The electronics of a robot's elbow joint stick out of the back of its housing, and this part protects them. The housing's rear face is a regular octagon 96 mm across flats with a 76 mm opening, but toward the arm's tube it runs on into a neck, 80 mm wide where it ends 62 mm from the joint's axis. The tube's side lies 0.5 mm below that face. Near each corner of the octagon is an M3 thread, 9 mm deep, on a 90 mm circle. A 73 mm circuit board lies level with the face, and its plugs and wires rise up to 14 mm behind it. A flat rubber seal between the faces is 0.85 mm thick when pressed. The elbow is the part that strikes walls when the arm swings, and it is hosed down after use. Forty a year.

It needs a deep cup with a flat, stiff rim, and 40 a year doesn't pay for a die. So it is milled from 6061 plate in two set-ups, tumbled and powder coated.

The cup is 76 mm wide, like the opening, and 13.65 mm deep. With the seal that makes 14.5 mm from the housing, 0.5 mm more than the wires need. The floor is 2.5 mm, and the whole part 16.15 mm high.

The outline continues the housing's octagon, so round the elbow's free end no step catches on a door frame. Toward the tube the housing runs on and the cover ends, in an upright step of 17 mm with the seal. The electronics need that height, so the step stays, and it can catch when the arm is drawn back through a doorway. The wall is 10 mm at the flats and thicker at the corners, which is where the eight screws go. Their heads sink 4 mm deep, out of the way of knocks, and 20 mm screws then reach 7 mm into the housing.

The model, in build123d:

```python
"""Elbow cover.

z runs along the joint's axis and x toward the arm's tube. The housing's rear face lies at z = -47; the cover hangs below it, open side up.
"""

import math
from collections import namedtuple
from functools import cache
from build123d import *

def sin(angle):
    return math.sin(math.radians(angle))


def cos(angle):
    return math.cos(math.radians(angle))


def polar(radius, angle, centre=(0, 0)):
    return centre[0] + radius * cos(angle), centre[1] + radius * sin(angle)


GASKET_GAP = 0.85
CLEARANCE = {2.5: 2.9, 3: 3.4, 4: 4.5, 5: 5.5, 6: 6.6, 8: 9}
COUNTERBORE = {2.5: 5, 3: 6.5, 4: 8, 5: 10, 6: 11}
UPPER_RISE = 12
FOREARM_RISE = 2
COVER_Z, COVER_FLOOR = -64, 2.5  # the cover's outer face, and the thickness of its floor
UPPER_H = 80
Link = namedtuple("Link", "af round turn neck height z0 z1 tube_z")  # octagon across flats, its corner radius and turn; where the tube begins; faces
ELBOW_HOUSING = Link(96, 1, -UPPER_RISE - FOREARM_RISE, 62, UPPER_H, -47, 4, -21.5)
ELBOW_COVER_PCD, COVER_ROOM = 90, 76
OVER = Rot(180, 0, 0)


def spots(points, z=0, under=False):
    """Places on a face at height z that looks up, or down."""
    return [Pos(x, y, z) * OVER if under else Pos(x, y, z) for x, y in points]


def circle_of(pcd, count, first=0):
    return [polar(pcd / 2, first + 360 * i / count) for i in range(count)]


def toward(a, b, distance):
    share = distance / math.dist(a[:2], b[:2])
    return a[0] + (b[0] - a[0]) * share, a[1] + (b[1] - a[1]) * share


def turned(*points):
    """Half the section of a round piece, from (diameter, z) or (diameter, z, chamfer)."""
    line, corners = [(p[0] / 2, p[1]) for p in points], []
    for i, p in enumerate(points):
        corners += [toward(line[i], line[i - 1], p[2]), toward(line[i], line[(i + 1) % len(line)], p[2])] if len(p) > 2 else [line[i]]
    with BuildSketch(Plane.XZ) as section:
        Polygon(*corners, align=None)
    return section.sketch


def outline(points, plane=Plane.XY):
    """A polygon from (x, y) or (x, y, corner radius)."""
    with BuildSketch(plane) as shape:
        Polygon(*[p[:2] for p in points], align=None)
        for radius in sorted({p[2] for p in points if len(p) > 2}):
            fillet([v for v in shape.vertices() if any(p[2:] == (radius,) and math.dist(p[:2], (v.X, v.Y)) < 1e-4 for p in points)], radius)
    return shape.sketch


def level(z):
    return Plane.XY.offset(z)


def octagon(af, turn=0):
    return [polar(af / 2 / cos(22.5), turn + 22.5 + 45 * i) for i in range(8)]


@cache
def cutter(*points):
    with BuildPart() as tool:
        revolve(turned((0, 0), *points), Axis.Z)
    return tool.part


def sink(places, *points):
    """Takes a stepped hole, (diameter, z) from the face inward, out of the piece being built at each place."""
    with Locations(*places):
        add(cutter(*points), mode=Mode.SUBTRACT)


def drill(places, d, depth):
    sink(places, (d, 0), (d, -depth), (0, -depth))


def counterbore(places, screw, depth, head):
    sink(places, (COUNTERBORE[screw], 0), (COUNTERBORE[screw], -head), (CLEARANCE[screw], -head), (CLEARANCE[screw], -depth), (0, -depth))


ELBOW_COVER_SCREWS = circle_of(ELBOW_COVER_PCD, 8, 22.5 + ELBOW_HOUSING.turn)


def elbow_outline(z):
    return outline([(*p, ELBOW_HOUSING.round) for p in octagon(ELBOW_HOUSING.af, ELBOW_HOUSING.turn)], level(z))


@cache
def make_elbow_cover():
    rim = ELBOW_HOUSING.z0 - GASKET_GAP
    with BuildPart() as piece:
        extrude(elbow_outline(COVER_Z), rim - COVER_Z)
        drill([Pos(0, 0, rim)], COVER_ROOM, rim - COVER_Z - COVER_FLOOR)
        counterbore(spots(ELBOW_COVER_SCREWS, COVER_Z, under=True), 3, rim - COVER_Z, 4)
    return piece.part


result = make_elbow_cover()
```
